- Presses a heated well block onto two Peltier elements and keeps moisture away from them. It should carry little heat from block to heat spreader.
- Datum: block centre, top of the spreader z = 0; mm.
- Block: flange 80 × 40, top face at z 6; body above it 71 × 35.
- Silicone seal lying on the flange round the body: 74 × 38 outside, 2.5 thick, to be squeezed by about a fifth.
- Four M4 screws into the spreader at x ±34, y ±26, each with a washer Ø9 and disc springs giving 420 N.
- Element leads leave at x ±20 on the +y side, below z 4.
- A heater band surrounds the body from z 11 up.
- Block cycles up to about 100 °C.
- 3,600 a year.

1,680 N at 100 °C rules out common plastics, and a metal frame would lead heat from block to spreader. Glass-filled PPS keeps most of its strength there and insulates, and at 3,600 a year it is worth a mould.

The frame is 88 × 48 mm without its screw bosses and bears on the flange at z 6. Its underside stays 0.5 mm above the spreader. This gap matters: if the frame touched down, the springs would load the spreader instead of the elements. The top is at 10.5, just under the heater band.

A groove round the body leaves 2 mm for the 2.5 mm seal, a squeeze of 20%, and is wider than the seal so that the silicone can bulge. The groove takes most of the flange's long edges, so the force goes in mainly at the two short ends, close to the screws. The melt enters at both ends, and the weld lines fall in the long sides, where the stress is low. Bosses blend in with 1.5 mm radii. Two notches let the leads out.

CAD program (FreeCAD, mm):

```python
"""Clamp frame. It floats over the spreader, so that its disc springs load the block's flange and the elements with 1680 N."""

import FreeCAD as App
import Part
from FreeCAD import Vector
import math

SIDES = (-1, 1)
DRAFT = 0.6
SHUT_OFF = 3  # lean of the faces on which a mould's halves meet
SPREADER_TOP = 200
PELTIER, PAD_T, SEAL_T, SQUEEZE = (40, 40, 3.5), 0.25, 2.5, 0.5
BLOCK_Z = SPREADER_TOP + PELTIER[2] + 2 * PAD_T
BLOCK_FLANGE = (80, 40, 2)
BLOCK_BODY = (71, 35, 12.5)
BLOCK_R = 3
CLAMP_H = 10.5
FLOAT = 0.5
CLAMP_SIZE, SEAL_GROOVE, BOSS_BLEND = (88, 48), (75.9, 39.5), 1.5  # the groove leaves the block's seal room to bulge
UP = Vector(0, 0, 1)


def rounded(place, wide, long, r):
    """The outline of a rounded rectangle, centred on place."""
    x, y = wide / 2 - r, long / 2 - r
    centres = [place + Vector(a * x, b * y, 0) for a, b in ((1, 1), (-1, 1), (-1, -1), (1, -1))]
    arcs = [Part.makeCircle(r, c, UP, 90 * i, 90 * i + 90) for i, c in enumerate(centres)]
    edges = []
    for i, arc in enumerate(arcs):
        following = arcs[(i + 1) % 4]
        edges += [arc, Part.makeLine(arc.Vertexes[-1].Point, following.Vertexes[0].Point)]
    return Part.Wire(edges)


def drafted(place, size, r, height, taper=1):
    """A rounded block that narrows from place upward."""
    inset = height * math.tan(math.radians(taper))
    if size is None:
        return Part.makeCone(r, r - inset, height, place)
    wide, long = size
    bottom = rounded(place, wide, long, r)
    top = rounded(place + UP * height, wide - 2 * inset, long - 2 * inset, r - inset)
    return Part.makeLoft([bottom, top], True, True)


def clamp_room():
    flange = BLOCK_Z - SPREADER_TOP + BLOCK_FLANGE[2]
    room = drafted(Vector(), [v + 0.7 for v in BLOCK_FLANGE[:2]], 1, flange)
    room = room.fuse(drafted(Vector(), SEAL_GROOVE, BLOCK_R, flange + SEAL_T - SQUEEZE))
    for s in SIDES:  # ways out for the leads; they and the gap under the rim are shut with silicone sealant that is left off
        room = room.fuse(drafted(Vector(s * PELTIER[0] / 2, BLOCK_FLANGE[1] / 2, 0), (14, 12), 1, 4, SHUT_OFF))
    return room.removeSplitter()


feet, high = [Vector(a * 68 / 2, b * 52 / 2, FLOAT) for a in SIDES for b in SIDES], CLAMP_H - FLOAT
frame = drafted(Vector(0, 0, FLOAT), CLAMP_SIZE, 3, high)
# each boss is turned so that its seam lies inside the frame
bosses = [drafted(p, None, 4.9, high).rotated(p, UP, -90 if p.y > 0 else 90) for p in feet]
frame = frame.fuse(bosses).removeSplitter()

# the upright edges between the bosses and the long sides
corners = [e for e in frame.Edges if e.BoundBox.ZLength > high / 2 and abs(e.CenterOfMass.x) < CLAMP_SIZE[0] / 2 - 4]
frame = frame.makeFillet(BOSS_BLEND, corners)

frame = frame.cut(clamp_room())
body = rounded(Vector(), BLOCK_BODY[0] + 1, BLOCK_BODY[1] + 1, BLOCK_R + 0.5)
frame = frame.cut(Part.Face(body).extrude(UP * CLAMP_H))
frame = frame.cut([drafted(p, None, 2.15, high, -DRAFT) for p in feet])

result = frame.removeSplitter()
Part.show(result)
```
